Please design the deck that sits at waist height in a serving robot, between the chassis and the upper frame. Coordinates are from the body's axis, x across and y backward.

Four pillars, 16 mm across with M8 threads, end under it at x = ±108, y = -130 and 85. The frame's feet, 25 mm wide along x = ±108, are screwed down through it into them. On its top rest the plastic skirt and barrel, held by M5 fixings at x = ±145, y = ±115, each tightened to 4 N m on a metal sleeve with a 9 mm foot. The skirt's top has a cross-shaped opening, 250 x 448 and 400 x 110. Inside the skirt there is an oval of 460 x 504.

Two batteries, 184 x 154 together with the lifting bands round them (181 x 154 without), are lowered through at y = 120. Cables need 25 mm grommet holes at y = 5, x = 0 and ±50. 120 a year.

At the pillars the deck is only clamped between steel parts; elsewhere it carries light shells. So it can be a flat plate: 5052-H32 aluminium, 3 mm, laser-cut, with no bends and no coating.

The outline is a stretched circle, 428 x 476. It fits the skirt's oval and reaches 14 mm past the ends of the cross-shaped opening, so the skirt rests on a rim there.

The battery opening is 190 x 163, about 3 mm clear of the bands at each end and 4.5 of the blocks at front and back. Its edge stays 8.5 mm from the 9 mm holes of the rear pillars.

The shells' M5 studs are pressed into 5 mm holes, so their nuts can be run down from above with nobody holding a bolt head below. At 4 N m a stud pulls about 4 kN; on the sleeve's foot of 40 mm² that is 100 MPa, which this alloy stands in the H32 temper, where it yields at 160 MPa or more. Soft 5052 yields at about 90 and won't do.

CAD program (build123d, mm):

```python
"""Middle deck."""

from build123d import *

SIDES = (-1, 1)  # the robot faces -y: its right side, then its left
CLEAR = {3: 3.4, 4: 4.5, 5: 5.5, 6: 6.6, 8: 9}  # clearance holes
GROMMET_HOLE = 25
SHELL_STUDS = [(sx * 145, sy * 115) for sx in SIDES for sy in SIDES]
DECK_T = 3
DECK_R, DECK_STRETCH = 214, 24
PILLAR_X, PILLARS_Y = 108, (-130, 85)
PILLARS = [(s * PILLAR_X, y) for s in SIDES for y in PILLARS_Y]
BATTERY_Y = 120  # as far back as the waist allows, to balance the load that the robot carries in front
DECK_GROMMETS = [(-50, 5), (50, 5), (0, 5)]
BATTERY = (181, 77, 167)  # 12 V 22 Ah blocks
BATTERY_WAY = (BATTERY[0] + 9, 2 * BATTERY[1] + 9)  # through the deck


def oval(radius, stretch):
    with BuildSketch() as flat:
        SlotCenterToCenter(2 * stretch, 2 * radius, rotation=90)
    return flat.sketch


def holes_in(*patterns):
    """Round holes as one sketch, from (places, diameter) pairs."""
    with BuildSketch() as holes:
        for places, d in patterns:
            with Locations(*places):
                Circle(d / 2)
    return holes.sketch


with BuildPart() as deck:
    with BuildSketch():
        add(oval(DECK_R, DECK_STRETCH))
        with Locations((0, BATTERY_Y)):
            RectangleRounded(*BATTERY_WAY, 5, mode=Mode.SUBTRACT)
        add(holes_in((PILLARS, CLEAR[8]), (SHELL_STUDS, 5), (DECK_GROMMETS, GROMMET_HOLE)), mode=Mode.SUBTRACT)
    extrude(amount=DECK_T)

result = deck.part
```
